Design the front cover for the upper link of a robot's folding column, one per robot, 100 a year. The datum is the knee's axis at the link's mid-plane. Inside lies a metal frame: two rings 109 mm across with their axes 240 mm apart, each with its drive reaching 57.5 mm to either side, and between them a beam that reaches 46 mm forward and 41 mm sideways. Its front has M4 threads at 85 and 155 mm from the knee. The hip ring has three M3 threads 50 mm left of the mid-plane, at 45, 75 and 105° forward of the direction that runs from the knee to the hip. A matching rear cover meets this one on the line between the joints. The neighbouring links' side plates stand 130 mm apart, and nothing may lie more than 75 mm from the knee's axis at that end. People touch and bump it indoors.

The cover has to swell round two rings and may be slimmer between them. At 100 a year I print it in PA12 powder, standing on end, and paint it; in a mould, the hip ring's screw posts, which point three ways, would need slides.

The wall is 2.5 mm. Round the joints its outer radius is 61 mm, so it clears the 109 mm rings by 4 mm. It is 127 mm wide there, which leaves 1.5 mm to each side plate. Between the joints it narrows to 92 mm, still 2.5 mm clear of the beam. Its sides are open at the joints, so the neighbouring links reach the drives, and it draws straight off forward between the plates. Its long front edges lie just where people bump into them and would be square corners, so their outside is rounded to a radius of 1.5 mm, in three flats. The round runs out some 21 mm from each joint's axis, where the edge is blunter than 130°.

Two posts of 12 mm diameter stand on the beam's M4 threads, and three of 9 mm on the hip ring's M3 threads. At 105° the cover's front is flat, so a post of 5.5 mm like the other two would end up to 1.7 mm short of the wall and hold by only a third of its rim. That post is 8.5 mm long, which brings its whole rim at least 1.2 mm into the wall, and it is trimmed flush with the outside. The screw heads sit deep in the posts on a 3 mm floor, so short screws do and the outside stays smooth. The edge stops 0.25 mm short of the parting line, which gives a 0.5 mm seam with the other half.

The part in CadQuery (millimetres):

```python
"""Front thigh cover."""

import math
import cadquery as cq

THIGH = 240
WALL, SEAM = 2.5, 0.5  # covers
CLEAR = {3: 3.4, 4: 4.5}
SINK = {3: 6.2, 4: 7.6}
POST = 9

THIGH_BARREL, THIGH_WIDE, THIGH_WAIST = 61, 63.5, 46

FOOT_RING = 109
THIGH_BEAM_HALF = 46
THIGH_POSTS = (85, THIGH - 85)
BARREL_SCREWS_Z = 50
BARREL_SCREWS_TURNS = (45, 75, 105)
# A long front edge, from a joint toward the middle: distance from the joint's axis, half width at the front, and what that gains per mm further back. The first row lies clear of the cover
FRONT_EDGE = [(19, 57, 1.33), (22, 52.52, 1.33), (27, 50.84, 0.79), (32, 49.59, 0.47), (38, 48.71, 0.19), (54, 47.44, 0.1), (70, 46, 0)]
EDGE_ROUND = [(1.75, -0.23), (0.65, 0.23), (0.23, 0.65), (-0.23, 1.75), (-2, -1)]  # inward and back from the edge: three flats round a radius of 1.5


def rod(point, way, d, length):
    return cq.Workplane(cq.Plane(origin=point, normal=way)).circle(d / 2).extrude(length)


def add_post(cover, point, way, d, length, m, reach):
    """Adds a post with a cap screw's hole down it, which leaves a floor of 3."""
    seat = point + way * 3
    return (
        cover.union(rod(point, way, d, length))
        .cut(rod(seat, way * -1, CLEAR[m], 4))
        .cut(rod(seat, way, SINK[m], reach))
    )


def thigh_body(wall):
    r = THIGH_BARREL - wall
    waist = THIGH_WAIST - wall
    body = (
        cq.Workplane("XY")
        .center(THIGH / 2, 0)
        .slot2D(THIGH + 2 * r, 2 * r)
        .extrude(THIGH_WIDE + bool(wall), both=True)
    )
    hollow = (
        cq.Workplane("XY")
        .workplane(offset=waist)
        .box(THIGH, 140, 70 - waist, centered=(False, True, False))
    )
    barrel = (
        cq.Sketch()
        .polygon([(0, 30), (100, 30), (100, waist - 1), (r + 1, waist + 4), (r + 0.5, 71), (0, 71), (0, 30)])
        .vertices(cq.selectors.NearestToPointSelector((r + 1, waist + 4, 0)))
        .fillet(12)
        .reset()
    )
    for x in (0, THIGH):
        hollow = hollow.cut(
            cq.Workplane("XZ", origin=(x, 0, 0)).placeSketch(barrel).revolve(360, (0, 0, 0), (0, 1, 0))
        )
    return body.cut(hollow).cut(hollow.mirror("XY"))


def make_rear_thigh_cover():
    """Half of the thigh's cover: it swells from a slim waist to a barrel at each joint, and draws off between the side plates."""
    cover = thigh_body(0).cut(thigh_body(WALL))
    cover = cover.cut(
        cq.Workplane("XY", origin=(-70, -70, -70)).box(THIGH + 140, 70 + SEAM / 2, 140, centered=False)
    )
    for x in THIGH_POSTS:
        point = cq.Vector(x, THIGH_BEAM_HALF, 0)
        cover = add_post(cover, point, cq.Vector(0, 1, 0), POST + 3, THIGH_BARREL - 1 - THIGH_BEAM_HALF, 4, 20)
    return cover


def edge_waste(side):
    """What the round takes off a long front edge."""
    rows = FRONT_EDGE + [(THIGH - x, half, gain) for x, half, gain in FRONT_EDGE[::-1]]
    sections = [
        cq.Wire.makePolygon(
            [cq.Vector(x, THIGH_BARREL - v, side * (half - u + gain * v)) for u, v in EDGE_ROUND],
            close=True,
        )
        for x, half, gain in rows
    ]
    return cq.Solid.makeLoft(sections, True)


cover = make_rear_thigh_cover()

# The three screws in the front of the hip's barrel
for turn in BARREL_SCREWS_TURNS:
    way = cq.Vector(math.cos(math.radians(turn)), math.sin(math.radians(turn)), 0)
    point = cq.Vector(THIGH, 0, BARREL_SCREWS_Z) + way * (FOOT_RING / 2)
    further = 3 if way.x < 0 else 0  # the front is flat there, and lies further out
    cover = add_post(cover, point, way, POST, THIGH_BARREL - 1 - FOOT_RING / 2 + further, 3, 10)

# trims the longer post flush with the front
cover = cover.cut(
    cq.Workplane("XY", origin=(THIGH - 30, THIGH_BARREL, 40)).box(25, 70 - THIGH_BARREL, 20, centered=False)
)

for side in (-1, 1):
    cover = cover.cut(cq.Workplane(obj=edge_waste(side)))

result = cover
```
